- Carries a robot's battery in and out through one side of its body, and closes that side. Five a year.
- Datum: body centre, y pointing inward from the open side, z up. Plates' inner faces at z = -16 and 16, their edge at y = -107.
- Pack: 105 x 34 x 24 mm, 195 g, centred at y = -40. A 15 mm strap holds it at y = -55. Its leads leave one side at y = -40 to -30, above z = 0.6.
- Two guide rails on the lower plate, 6 high. Inner faces at x = ±21.3 from y = -80 to -40, ±20.3 from y = -32 to 8.
- Two M3 screws come up through the lower plate at x = ±12, y = -100.
- A circuit board covers y = 17 to 67, underside at z = -6, on 6.35 mm pillars at x = ±18, y = 21 and 63. The pack's plug goes into a socket on its top at y = 25, whose pins reach down to z = -7.6.
- The upper plate has a hexagonal opening from y = -52 to 52, through which the plug is reached.
- While the drawer is drawn out, the pack's 21 mm wide plug must travel with it.

Front panel, tray and plug holder all have to move together, and only five are made a year. So it is one piece, printed in PA12 powder without tooling.

The tray has 2 mm walls, a 3 mm floor and 1 mm of play round the pack. It is 40 mm wide, which leaves 0.3 mm a side in the inner part of the rails, and its rear corners taper by 1.5 mm to find them. That takes the rails' 1 mm step, and leaves 1.5 mm of wall at the pocket's two rear corners. A 2.5 mm taper would leave only 0.7 mm there, too thin where the tray knocks against the rails. At the strap the side walls stop 2 mm below the pack's top, so the strap bears on the pack. Further back they drop to z = 0, below the leads. The strap passes through a groove under the floor.

Behind the tray a pan 27 mm wide and 6 mm high runs under the board, with 4 mm above it, 2.4 mm where it passes the socket's pins, and 1.3 mm to the pillars. Once the drawer is partly out, the plug lies in it.

The panel is 94 x 35 x 2 mm, with a 30 x 7 slot. The block behind it is hollow, and has two holes underneath for threaded inserts.

The part in OpenSCAD (millimetres):

```openscad
// Battery drawer. The white side panel, with the battery's tray behind it. The pan at its tail lies under the power board;
// with the drawer a third out it stands below the top opening, and takes the pack's plug for the rest of the way.

$fn = 96;
eps = 0.01;

SERVO_H = 32;
BODY_FLAT = 107;
DECK = SERVO_H / 2;
PANEL_SIDE = 270;
PANEL_W = 94;
PANEL_H = 35;
PANEL_T = 2;
PANEL_GAP = 0.5;
SLOT_W = 30;
SLOT_H = 7;
BATTERY_W = 34;
BATTERY_L = 105;
BATTERY_H = 24;
BATTERY_Y = -40;
TRAY_WALL = 2;
TRAY_FLOOR = 3;
TRAY_PLAY = 1;
DRAWER_PLAY = 0.5;
TRAY_NOSE = 1.5;    // a longer nose thins the pocket's rear corners
TRAY_STEP = 3;
PAN_W = 27;         // for the pack's plug
PAN_END = 66;
PAN_H = 6;
PAN_WALL = 1.5;
PAN_NOSE = 2.5;
STRAP_W = 15;
STRAP_T = 1;
STRAP_Y = -55;
INSERT_D = 4;       // heat-set M3 insert
INSERT_L = 4;

// The point r out along a heading, and across to its left.
function polar(r, angle, across = 0) =
    [r * cos(angle) - across * sin(angle), r * sin(angle) + across * cos(angle)];

DRAWER_SCREWS = [for (s = [-1, 1]) polar(100, PANEL_SIDE, s * 12)];    // from below
TRAY_W = BATTERY_W + 2 * (TRAY_PLAY + TRAY_WALL);
BATTERY_Z = -DECK + TRAY_FLOOR;
BATTERY_END = BATTERY_Y + BATTERY_L / 2;
TRAY_TOP = BATTERY_Z + BATTERY_H - 2;    // lower than the battery, so that the strap bears on it

front = -BODY_FLAT - PANEL_GAP;
back = BATTERY_END + TRAY_PLAY + TRAY_WALL;
block = BATTERY_Y - BATTERY_L / 2 - TRAY_PLAY;

module rounded_rectangle(w, h, r) {
    offset(r = r) square([w - 2 * r, h - 2 * r], center = true);
}

module panel() {
    translate([0, front, 0]) rotate([90, 0, 0])
        linear_extrude(PANEL_T) rounded_rectangle(PANEL_W, PANEL_H, 1);
}

module tray() {
    roof = DECK - DRAWER_PLAY;
    step = STRAP_Y + STRAP_W / 2 + TRAY_STEP;
    difference() {
        rotate([90, 0, 90]) linear_extrude(TRAY_W, center = true)
            polygon([
                [front - eps, -DECK], [back, -DECK], [back, 0],
                [step + TRAY_STEP, 0], [step, TRAY_TOP], [block, TRAY_TOP],
                [block, roof - 1], [block - 1, roof], [front - eps, roof]
            ]);
        // a tapered nose finds the rails
        for (s = [0, 1]) mirror([s, 0, 0])
            translate([0, 0, -DECK - eps]) linear_extrude(DECK + 2 * eps)
                polygon([
                    [TRAY_W / 2, back - 1.5 * TRAY_NOSE],
                    [TRAY_W / 2 + 1, back - 1.5 * TRAY_NOSE],
                    [TRAY_W / 2 + 1, back + 1],
                    [TRAY_W / 2 - TRAY_NOSE, back + 1],
                    [TRAY_W / 2 - TRAY_NOSE, back]
                ]);
    }
}

// The pan's outline, a wall's thickness in; its open end runs into the tray's rear wall.
module pan_outline(wall) {
    x = PAN_W / 2 - wall;
    start = back - TRAY_WALL / 2 - wall;
    end = PAN_END - wall;
    nose = PAN_NOSE - wall / 2;
    polygon([
        [-x, start], [x, start], [x, end - nose],
        [x - nose, end], [-x + nose, end], [-x, end - nose]
    ]);
}

module pan() {
    difference() {
        translate([0, 0, -DECK]) linear_extrude(PAN_H) pan_outline(0);
        translate([0, 0, PAN_WALL - DECK]) linear_extrude(PAN_H) pan_outline(PAN_WALL);
    }
}

difference() {
    union() {
        panel();
        tray();
        pan();
    }

    // battery
    pocket_w = BATTERY_W + 2 * TRAY_PLAY;
    translate([-pocket_w / 2, block, BATTERY_Z])
        cube([pocket_w, BATTERY_L + 2 * TRAY_PLAY, SERVO_H]);

    // hollow between the panel and the battery
    hollow_h = SERVO_H - 2 * (INSERT_L + 3);
    translate([-pocket_w / 2, front, -hollow_h / 2])
        cube([pocket_w, block - front + eps, hollow_h]);

    // strap
    translate([-TRAY_W / 2 - eps, STRAP_Y - (STRAP_W + 1) / 2, -DECK - eps])
        cube([TRAY_W + 2 * eps, STRAP_W + 1, STRAP_T + 0.4 + eps]);

    // slot in the panel
    translate([0, block, 0]) rotate([90, 0, 0])
        linear_extrude(block - front + PANEL_T + eps) rounded_rectangle(SLOT_W, SLOT_H, 1);

    // inserts
    for (p = DRAWER_SCREWS)
        translate([p[0], p[1], -DECK - eps])
            cylinder(d = INSERT_D, h = INSERT_L + 2 + eps);
}
```
